Three leads, 3.8, 3.2 and 2.5 mm thick, run side by side up the middle of a wafer robot's shoulder. Round them a reducer's input shaft with a 19 mm bore spins at up to 3,000 rpm. This part keeps them apart.

- Upper neighbour: the slow output shaft, with a seat 12.76 mm across that goes 6 mm up from its lower face, to a shoulder. The part turns with it.
- Lower neighbour: a cable drum, with a seat 12.76 mm across and 11 mm deep. Its floor is 106 mm below that face. The drum hangs on this part by an M3 cone-point screw, 98.5 mm below the face.
- On the way it passes a fixed 15 mm hole, which may shift 0.5 mm sideways.
- Load: 0.8 N of drum and leads, under 0.1 N m.
- Nothing may chafe the leads.

Yearly need: 150.

The leads side by side take 9.5 mm, and the tightest hole outside is 15 mm, so the wall must be thin. Stock stainless tube of 12.7 × 0.89 mm has a 10.9 mm bore for the leads. It leaves 1.15 mm in the fixed hole, enough for the 0.5 mm shift, and 3.15 mm to the spinning shaft.

The length is 112 mm: 6 mm in the upper seat and 106 mm down to the drum's floor. The upper seat offers π × 12.7 × 6 = 239 mm² for adhesive, plenty for 0.8 N. Its 0.06 mm of play over 6 mm would let the tube tip about the seat's middle and lean 0.06 / 6 × (93 + 3) = 0.96 mm at the fixed hole, up to 93 mm below the face, where only 1.15 − 0.5 = 0.65 mm is free. So the tube is pressed home against the seat's shoulder until the adhesive has set, which keeps it square.

A 1.5 mm hole through one wall, 7.5 mm from the lower end, takes the screw's cone. It fixes the drum's height and angle without a thread in thin tube. A sharp 90° cone sinks into it by half its width, 0.75 mm, so the tip stays 0.89 − 0.75 = 0.14 mm short of the bore. In a 2 mm hole it would sink 1 mm, through the wall, and its tip could stand 0.11 mm into the bore and chafe a lead.

The tube is faced and chamfered 0.3 mm inside and out at both ends, then drilled and tumbled, so no edge is left to cut a lead.

CAD program (CadQuery, mm):

```python
"""Shoulder liner. z = 0 is its lower end, on the drum's floor; the output shaft's lower face lies at z = 106."""

import cadquery as cq

LINER_D, LINER_T, LINER_L = 12.7, 0.89, 112
DRUM_SEAT = 11
DRUM_SET_DROP = 3.5
DRUM_SET_HOLE = 1.5  # the screw's cone sinks by half of this, and must stay within the wall

# Keeps the cables off the fast shaft round them.
liner = (
    cq.Workplane("XY")
    .circle(LINER_D / 2)
    .circle(LINER_D / 2 - LINER_T)
    .extrude(LINER_L)
    .faces("<Z or >Z")
    .edges()
    .chamfer(0.3)
)

# A hole that goes in from just outside the liner.
side_hole = (
    cq.Workplane("YZ", origin=(LINER_D / 2 - 2 * LINER_T, 0, DRUM_SEAT - DRUM_SET_DROP))
    .circle(DRUM_SET_HOLE / 2)
    .extrude(2 * LINER_T + 1)
)

result = liner.cut(side_hole)
```
